- Closes the front of a robot head's eye tube. It holds a camera, a dark pupil window and the servo that moves the eyelid.
- Datum: the tube's axis at its front end; distances run into the tube.
- Tube: 112 mm outside, 107 mm bore. A slot 5 mm wide runs along its top from the front end to 99 mm. A screw hole lies underneath, at 7 mm.
- Camera: board 32 mm square, its front at 16 mm, two screws at opposite corners of a 28 mm square. The 14 mm lens reaches 10 mm out of the tube.
- Window: 48 mm disc, 2 mm thick, its back 12 mm out of the tube. The lens looks through a 16 mm hole in its middle.
- Eyelid: its 3 mm lug swings in the slot, about a cross axis at 89 mm, 35 mm above the tube's axis.
- Micro servo on that axis: case 22.8 × 12.2 mm, ear holes 27.8 mm apart, horn face 15 mm from its ears, 0.18 N m peak.
- Indoors, seen from close up. Twenty a year.

Three devices must sit true to one tube, and visitors see the front face. I make it as one piece in PA12, printed from powder and painted: at twenty a year a mould wouldn't pay, and the servo's web needs no separate bracket.

- A 106.4 mm spigot enters the 107 mm bore, and a 14 mm bezel continues the tube's outside. One screw from below holds it, in a boss 7 mm behind the edge.
- The window drops into a recess, flush with the bezel. Behind it an 18 mm hole clears the 14 mm lens.
- Two 6 mm posts carry the camera from the front wall.
- The servo's web is 7 mm thick, enough thread for its tapping screws. Its face lies 16.5 mm beside the middle: 15 mm to the horn plus half the 3 mm lug, so the lug swings in the middle of the slot.
- A 4.4 mm wide key fills the front 53 mm of the slot, which the lug doesn't use.

The part in CadQuery (millimetres):

```python
"""Eye insert. Bezel and eyeball, with the web that carries the eyelid's servo.

The origin lies on the tube's axis, 254 behind its front end; -x points out of the tube, z up.
"""

import cadquery as cq

WALL = 2.5  # of the printed shells
PILOT = {2.2: 1.7, 2.9: 2.3}  # for tapping screws in PA12
MICRO = dict(length=22.8, width=12.2, up=6.8, down=15.9, axis=6.1, ears=32.3, along=27.8, across=(0,), hole=2.3, face=15, horn=12.5, circle=9, thread=2, holes=2)
EYE_R = 56
EYE_END = 254
BEZEL_L = 14
WINDOW_D = 48
WINDOW_T = 2
LID_SLOT = 5
CAMERA_X = -238
CAMERA_HOLES = 28
EYE_SCREW_X = -247
LID_PIVOT = (-165, 0, 35)
LID_FROM = 171
LUG_T = 3
MICRO_WALL = 7


def block(xs, ys, zs):
    middle = tuple(sum(span) / 2 for span in (xs, ys, zs))
    return cq.Workplane("XY", origin=middle).box(*(abs(b - a) for a, b in (xs, ys, zs)))


def servo_seat(servo, place, hole, depth):
    """The window and screw holes for a servo whose ears lie at that place."""
    return (
        cq.Workplane("XZ", origin=place)
        .center(servo["axis"] - servo["length"] / 2, 0)
        .rect(servo["length"] + 0.6, servo["width"] + 0.6)
        .extrude(-depth)
        .pushPoints([(k * servo["along"] / 2, y) for k in (-1, 1) for y in servo["across"]])
        .circle(hole / 2)
        .extrude(-depth)
    )


LID_SERVO = (LID_PIVOT[0], LID_PIVOT[1] + MICRO["face"] + LUG_T / 2, LID_PIVOT[2])
CAMERA_SPOTS = [(-k * CAMERA_HOLES / 2, k * CAMERA_HOLES / 2) for k in (-1, 1)]

bore, lip = EYE_R - WALL - 0.3, EYE_R - 6
seat = BEZEL_L - WINDOW_T
eye = (
    cq.Workplane(cq.Plane(origin=(-EYE_END, 0, 0), xDir=(0, 0, -1), normal=(0, 1, 0)))
    .moveTo(lip - 2, 5.5)
    .lineTo(lip, 5.5)
    .lineTo(lip, BEZEL_L)
    .lineTo(EYE_R - 3, BEZEL_L)
    .lineTo(EYE_R, BEZEL_L - 4)
    .lineTo(EYE_R, 0)
    .lineTo(bore, 0)
    .lineTo(bore, -13)
    .lineTo(bore - 1, -14)
    .lineTo(lip, -14)
    .lineTo(lip, 2)
    .radiusArc((WINDOW_D / 2, seat - WALL), -110)
    .lineTo(9, seat - WALL)
    .lineTo(9, seat)
    .lineTo(WINDOW_D / 2 + 0.3, seat)
    .lineTo(WINDOW_D / 2 + 0.3, BEZEL_L)
    .radiusArc((lip - 2, 5.5), 110)
    .close()
    .revolve(360, (0, 0), (0, 1))
)

web = LID_SERVO[1]
eye = eye.union(block((-EYE_END - 4, LID_PIVOT[0] + 14), (web, web + MICRO_WALL), (LID_PIVOT[2] - 11, LID_PIVOT[2] + 12.5)))
eye = eye.cut(servo_seat(MICRO, LID_SERVO, PILOT[2.2], MICRO_WALL))
eye = eye.union(block((-EYE_END - 1, -LID_FROM - 30), (0.3 - LID_SLOT / 2, LID_SLOT / 2 - 0.3), (bore - 1.5, EYE_R - 0.2)))  # key that closes the lug's slot

camera = cq.Workplane("YZ", origin=(CAMERA_X, 0, 0)).pushPoints(CAMERA_SPOTS)
eye = eye.union(camera.circle(3).extrude(-(EYE_END + CAMERA_X + seat - 1)))
camera = cq.Workplane("YZ", origin=(CAMERA_X, 0, 0)).pushPoints(CAMERA_SPOTS)
eye = eye.cut(camera.circle(PILOT[2.2] / 2).extrude(-7))

eye = eye.union(cq.Workplane("XY", origin=(EYE_SCREW_X, 0, 1 - bore)).circle(4).extrude(7))
eye = eye.cut(cq.Workplane("XY", origin=(EYE_SCREW_X, 0, -EYE_R)).circle(PILOT[2.9] / 2).extrude(12))

result = eye
```
